The belly of a drone's pod is made of two plastic half shells, 1.8 mm thick, that butt together along the centreline, and a butt seam in sheet that thin needs backing from inside. The seam to be backed runs from 440 mm behind the main spar to 1,400 ahead of it. Five upright plywood frames, 6 mm thick, cross it at y = -225, 43, 620, 895 and 1,180, where the outside of the belly lies about 269, 274, 275, 256 and 198 mm below the chord plane. The backing should also hold the frames at their spacing while the pod is bonded. The belly's exact curve comes with the shell's lines; 60 pods are built a year.

A plate on edge along the centreline can follow the belly's curve without being bent, because the curve is simply cut into it. I use 6 mm plywood, which gives each half shell a 3 mm strip to be glued to.

The lower edge lies 0.15 mm inside the shell, for the glue. The plate is about 12 mm deep, so it takes little room under the floor.

Where it meets a frame, both are notched by half the keelson's depth and slide into each other. The keelson's notches open upwards and are 6.3 wide, so it is pushed up from below once the frames stand. The five notches then set the frames' spacing along the seam. Laser cutting makes curve and notches in one pass, with no tool to pay for.

The model, in build123d:

```python
"""Keelson. It backs the seam between the halves of the belly.

It is drawn lying flat: x runs forward from the main spar, y up from the chord plane, and z = 0 is the pod's centreline."""

import math
from bisect import bisect
from build123d import *

SIDES = (-1, 1)  # left, right
UPPER, LOWER = 1, -1
BELLY_WALL = 1.8
BOND = 0.15
PLY = 6
PLAY = 0.3  # of a frame in its notch
PLAN = [(0, 1530, -556), (30, 1518, -547), (60, 1485, -520), (90, 1433, -488), (120, 1360, -469), (150, 1266, -462),
        (180, 1148, -459), (210, 985, -455), (240, 805, -449), (270, 625, -440), (290, 507, -432), (310, 415, -423),
        (330, 360, -413), (355, 322, -401), (390, 295, -386), (440, 277, -371), (510, 269, -359), (600, 262, -353),
        (700, 254, -350)]
TIP = (2850, 88, -296)
CAMBER = 0.02  # NACA 2415
ROOT_GROWTH = 0.2  # share of the root's extra chord that also thickens it
SPINE = [(-560, 70, 140, 100), (-440, 92, 190, 128), (-335, 110, 285, 141), (-110, 142, 440, 129), (100, 162, 480, 110),
         (300, 173, 410, 94), (500, 173, 345, 86), (725, 173, 305, 83), (950, 166, 275, 88), (1160, 135, 250, 88),
         (1380, 85, 210, 60), (1535, 40, 180, 36)]
BELLY = [(-560, 55, 140, 85), (-440, 85, 205, 170), (-335, 125, 275, 228), (-200, 165, 345, 256), (0, 175, 385, 248),
         (300, 175, 390, 238), (500, 172, 370, 234), (725, 158, 345, 226), (950, 132, 320, 202), (1160, 100, 290, 165),
         (1380, 58, 250, 110), (1535, 30, 220, 80)]
NOSE_FRAME_Y, BAY_FRAME_Y, MAIN_FRAME_Y, REAR_FRAME_Y = 1180, 620, 43, -225
HALF_FRAME_Y = 895
KEELSON_Y, KEELSON_H = (-440, 1400), 12
ALONG_X = Vector(1, 0, 0)
CUT = Mode.SUBTRACT


def faired(rows):
    """A batten (natural cubic spline) through a table: gives the other columns at any value of the first."""
    knots = [row[0] for row in rows]
    steps = [b - a for a, b in zip(knots, knots[1:])]
    columns, bends = list(zip(*rows))[1:], []
    for v in columns:
        lean, load = [0.0], [0.0]
        for i in range(1, len(steps)):
            pivot = 2 * (steps[i - 1] + steps[i]) - steps[i - 1] * lean[-1]
            kink = (v[i + 1] - v[i]) / steps[i] - (v[i] - v[i - 1]) / steps[i - 1]
            load.append((6 * kink - steps[i - 1] * load[-1]) / pivot)
            lean.append(steps[i] / pivot)
        bend = [0.0]
        for a, b in zip(lean[::-1], load[::-1]):
            bend.append(b - a * bend[-1])
        bends.append(bend[::-1])

    def read(value):
        i = min(max(bisect(knots, value) - 1, 0), len(steps) - 1)
        t = (value - knots[i]) / steps[i]
        u = 1 - t
        return [u * v[i] + t * v[i + 1] + ((u**3 - u) * m[i] + (t**3 - t) * m[i + 1]) * steps[i] ** 2 / 6 for v, m in zip(columns, bends)]

    return read


root_edges = faired([(-x, lead, trail) for x, lead, trail in PLAN[:0:-1]] + PLAN)
HUMPS = {UPPER: faired(SPINE), LOWER: faired(BELLY)}


def straight_edges(x):
    share = (abs(x) - PLAN[-1][0]) / (TIP[0] - PLAN[-1][0])
    return [a + (b - a) * share for a, b in zip(PLAN[-1][1:], TIP[1:])]


def edges_at(x):
    """Leading and trailing edge at x."""
    return root_edges(x) if abs(x) < PLAN[-1][0] else straight_edges(x)


def naca(f, camber=0.0):
    """Height of a 15% NACA four-digit section at the share f of its chord, in chords."""
    f = min(max(f, 0), 1)
    half = 0.75 * (0.2969 * math.sqrt(f) - 0.126 * f - 0.3516 * f**2 + 0.2843 * f**3 - 0.1036 * f**4)
    return half + camber * (1 - ((f - 0.4) / (0.4 if f < 0.4 else 0.6)) ** 2)


def height(x, y, side):
    """Distance of the outer skin from the chord plane: the wing section, with the spine or the belly on it."""
    (lead, trail), (plain_lead, plain_trail) = edges_at(x), straight_edges(x)
    chord, plain = lead - trail, plain_lead - plain_trail
    section = naca((lead - y) / chord, CAMBER * side) * (plain + (chord - plain) * ROOT_GROWTH)
    if abs(x) > PLAN[-1][0]:
        return section
    crown, foot, rise = HUMPS[side](y)
    shoulder, nose, stern = (9, 120, 28) if side == UPPER else (22, 160, 28)  # lengths over which it is rounded off
    flank = shoulder * sum(math.log1p(math.exp((s * x - crown) / shoulder)) for s in SIDES) / (foot - crown)
    fullness = 1 - 0.22 * (x / crown) ** 2 / (1 + (x / crown) ** 2 / 4) if side == UPPER else 1 + 0.9 * flank
    ends = math.tanh(math.sqrt(max(lead - y, 0) / nose)) * math.tanh(max(y - trail, 0) / stern)
    return section + rise * fullness * max(1 - flank, 0) ** 2 * ends


def wing(x, turn, side):
    """A point of pod or wing; turn runs from 0 at the leading edge to pi at the trailing edge."""
    lead, trail = edges_at(x)
    y = lead - (lead - trail) * (1 - math.cos(turn)) / 2
    return Vector(x, y, side * height(x, y, side))


def turn_at(form, x, y):
    lead, trail = form(x, 0, UPPER).Y, form(x, math.pi, UPPER).Y
    return math.acos(min(max(1 - 2 * (lead - y) / (lead - trail), -1), 1))


def beneath(form, x, turn, side, depth, across=ALONG_X, thick=0):
    """The point that lies depth under the skin, on the edge of a plate that stands square to across."""
    chordwise = form(x, min(turn + 0.004, math.pi), side) - form(x, max(turn - 0.004, 0), side)
    spanwise = form(x + 0.5, turn, side) - form(x - 0.5, turn, side)
    inward = spanwise.normalized().cross(chordwise.normalized()).normalized() * side
    lean = inward.dot(across)
    flat = inward - across * lean
    return form(x, turn, side) + flat * ((depth + abs(lean) * thick / 2) / flat.dot(flat))


def plate(thick):
    """The plane of a flat piece that lies evenly about z = 0."""
    return Plane.XY.offset(-thick / 2)


def slots(width, depth, *places, radius=0, mode=CUT):
    with Locations(*places):
        RectangleRounded(width, depth, radius, mode=mode) if radius else Rectangle(width, depth, mode=mode)


def band(xs, ys, mode):
    slots(abs(xs[1] - xs[0]), abs(ys[1] - ys[0]), (sum(xs) / 2, sum(ys) / 2), mode=mode)


def keelson_lap(y):
    """The height at which the keelson and a frame are halved into each other."""
    return BELLY_WALL + KEELSON_H / 2 - height(0, y, LOWER)


turns = [turn_at(wing, 0, KEELSON_Y[0] + (KEELSON_Y[1] - KEELSON_Y[0]) * k / 92) for k in range(93)]
with BuildPart() as keelson:
    with BuildSketch(plate(PLY)):
        with BuildLine():
            outer, inner = [Spline([tuple(beneath(wing, 0, turn, LOWER, BELLY_WALL + depth))[1:] for turn in turns]) for depth in (BOND, KEELSON_H)]
            Line(outer @ 0, inner @ 0)
            Line(outer @ 1, inner @ 1)
        make_face()
        for y in (REAR_FRAME_Y, MAIN_FRAME_Y, BAY_FRAME_Y, HALF_FRAME_Y, NOSE_FRAME_Y):
            band((y - (PLY + PLAY) / 2, y + (PLY + PLAY) / 2), (keelson_lap(y), 0), CUT)
    extrude(amount=PLY)

result = keelson.part
```
